In a casting reel's clutch, a slide 1.2 mm thick moves 4.8 mm along a steel plate, also 1.2 mm thick, and this pin keeps it from slewing when a latch holds it on one side only. Measured from the slide's centreline, the pin's centre is at 7.5 mm and the straight edge that it guides at 9.2 mm; the push on it is about 12 N. A yoke passes 2 mm above the plate, a brake drum lies flat against the plate's back, water can get in, and 60,000 pins are needed a year, two per reel.

The edge runs 1.7 mm from the pin's centre, so a 3.2 mm body leaves 0.1 mm: free to slide, with little slew. It stands 1.4 mm high, which covers the slide's whole thickness with 0.2 mm over and stays 0.6 mm below the yoke.

A screw head or a domed rivet would hold the drum off the plate. I give the pin a 2.25 mm tail, set into a 90-degree countersink until it is flush with the back. The step up to the body seats on the plate's face and takes the riveting blow.

At 60,000 a year it is cold headed from stainless 304 wire, then tumbled and passivated. The body is only 1.4 times the tail's diameter, an easy upset, and 304 is soft enough to rivet.

The part in FreeCAD (millimetres):

```python
"""Guide pin, drawn as riveted. It is headed with a straight tail, about 1.45 mm long, which fills the hole and its countersink."""

import FreeCAD as App
import Part
from FreeCAD import Vector

SLIP = 0.05
PLAY = 0.2
SET_OVER = 0.9
STRIP = 1.2  # thickness of the plate and of the slide
POST_HOLE = 2.3
GUIDE_PIN_D = 3.2


def flush_end():
    """A spigot through the mechanism plate, set flush in a countersink."""
    r = (POST_HOLE - SLIP) / 2
    profile = Part.makePolygon([
        Vector(0, 0, -STRIP),
        Vector((POST_HOLE + SET_OVER) / 2, 0, -STRIP),
        Vector(r, 0, -STRIP + (SET_OVER + SLIP) / 2),
        Vector(r, 0, 0),
        Vector(0, 0, 0),
        Vector(0, 0, -STRIP),
    ])
    return Part.Face(profile).revolve(Vector(0, 0, 0), Vector(0, 0, 1), 360)


result = flush_end().fuse(
    Part.makeCylinder(GUIDE_PIN_D / 2, STRIP + PLAY)
).removeSplitter()
Part.show(result)
```
